A robot's turret may turn 170° each way from its zero. This piece, carried by the turret, then meets a fixed pin on the base.

- Datum: the turret's lower face. The turret has a 24 H7 socket, 26 mm deep, 151 mm from the turning axis, with an M10 thread 15 mm deep in the middle of its floor.
- The pin stands on the same radius, opposite at zero. Its soft sleeve is 25 mm across and ends 4 mm below the datum.
- The pin's post rises to 39 mm below the datum; touch nothing but the pin.
- Contact must not come before 170°.
- Drive torque of 2,450 N m at that radius: 16.2 kN sideways, from either side.
- Replaceable from below with hand tools. 1,000 a year.

At 170° the two centres are 2 × 151 × sin 5° = 26.3 mm apart. Less the sleeve's 12.5, that allows a radius of 13.8. A plain round stop of the socket's own 24 mm therefore fits, and meets the sleeve at about 170.7° from both sides.

It is 38 long: 26 in the socket and 12 below it, which covers 8 mm of the sleeve. One M10 screw holds it. The head sits in a counterbore 11 deep, so it can't strike the pin or the post.

The weakest section is the ring round that counterbore, 24 outside and 17 inside. With the force 7 mm away it sees 16,200 × 7 / 1,015 ≈ 112 MPa in bending. I turn it from 42CrMo4 and temper it tough, because the thin rim takes the blow directly. The seat is ground to slide into the socket with 0.03 mm of play.

The part in CadQuery (millimetres):

```python
"""J1 stop, drawn upside down: z = 0 is the end on the socket's floor, the turret's lower face lies at z = 26, and the free end with the counterbore at z = 38."""

import cadquery as cq

EASY = 0.015
STOP_SOCKET = 26
STOP_HANG = 12

CLEAR = {3: 3.4, 4: 4.5, 5: 5.5, 6: 6.6, 8: 9, 10: 11, 12: 13.5, 16: 18, 20: 22}
HEAD_D = {3: 5.5, 4: 7, 5: 8.5, 6: 10, 8: 13, 10: 16, 12: 18, 16: 24, 20: 30}

d = 24 - 2 * EASY
height = STOP_HANG + STOP_SOCKET
screw = 10

result = (
    cq.Workplane("XY")
    .circle(d / 2)
    .extrude(height)
    .faces("<Z").edges().chamfer(0.5)
    .faces(">Z").edges().chamfer(1.5)
    .faces(">Z").workplane()
    .cboreHole(CLEAR[screw], HEAD_D[screw] + 1, screw + 1)
)
```
